- Keeps a motor's front ball bearing from moving backwards out of its seat.
- The bearing is a 6202, 35 mm outside. Its rear face stands 0.15 mm proud of the hub round it; the ring may be 0.12 narrow.
- The hub is 42 mm across. It has three M3 threads on a 45 mm circle, at 30°, 150° and 270°, in 7 mm bosses.
- Only the bearing's outer ring may be touched. The shaft's 21 mm collar turns inside, right behind the bearing.
- Load: 100 N along the shaft, toward the rear.
- The stator's slot insulation begins 6.5 mm behind the bearing; screw heads must fit in that depth too.
- Needed: 10,000 a year, for dry indoor use up to 100 °C.

The job is a flat clamp, so a plate does it. At 10,000 a year a compound die pierces and blanks it in one stroke from DC01, and zinc protects the cut edges.

The plate is 1.5 thick. With 2.4 mm screw heads it takes 3.9 of the 6.5 mm behind the bearing. It spans the small step between ring and hub, so the screws nip the ring even when it is narrow.

The 29 mm bore overlaps the 35 mm ring by 3 mm a side and clears the turning collar by 4. The outline follows the 42 mm hub, with three lobes of 4.5 radius round the 3.4 mm screw holes. Fillets of 3 mm blend them in. Each screw carries about 33 N of the axial load.

CAD program (build123d, mm):

```python
"""Bearing retainer."""

import functools
import math
from build123d import *

CLEARANCE = {3: 3.4, 4: 4.5}  # ISO 273 medium
RETAINER_CIRCLE = 45
RETAINER_ANGLE = 30
HUB_D = 42
RETAINER_T = 1.5
RETAINER_BORE = 29
RETAINER_LOBE_R = 4.5


def polar(r, angle):
    return r * math.cos(math.radians(angle)), r * math.sin(math.radians(angle))


def circle_of(d, count, start):
    return [polar(d / 2, start + 360 * k / count) for k in range(count)]


RETAINER_HOLES = circle_of(RETAINER_CIRCLE, 3, RETAINER_ANGLE)


@functools.cache
def retainer_outline():
    with BuildSketch() as sketch:
        Circle(HUB_D / 2)
        with Locations(*RETAINER_HOLES):
            Circle(RETAINER_LOBE_R)
        fillet([v for v in sketch.vertices() if abs(math.hypot(v.X, v.Y) - HUB_D / 2) < 0.01 and abs(v.Y) > 0.01], 3)
    return sketch.sketch


with BuildPart() as retainer:
    extrude(retainer_outline(), RETAINER_T)
    Hole(RETAINER_BORE / 2)
    with Locations(*RETAINER_HOLES):
        Hole(CLEARANCE[3] / 2)

result = retainer.part
```
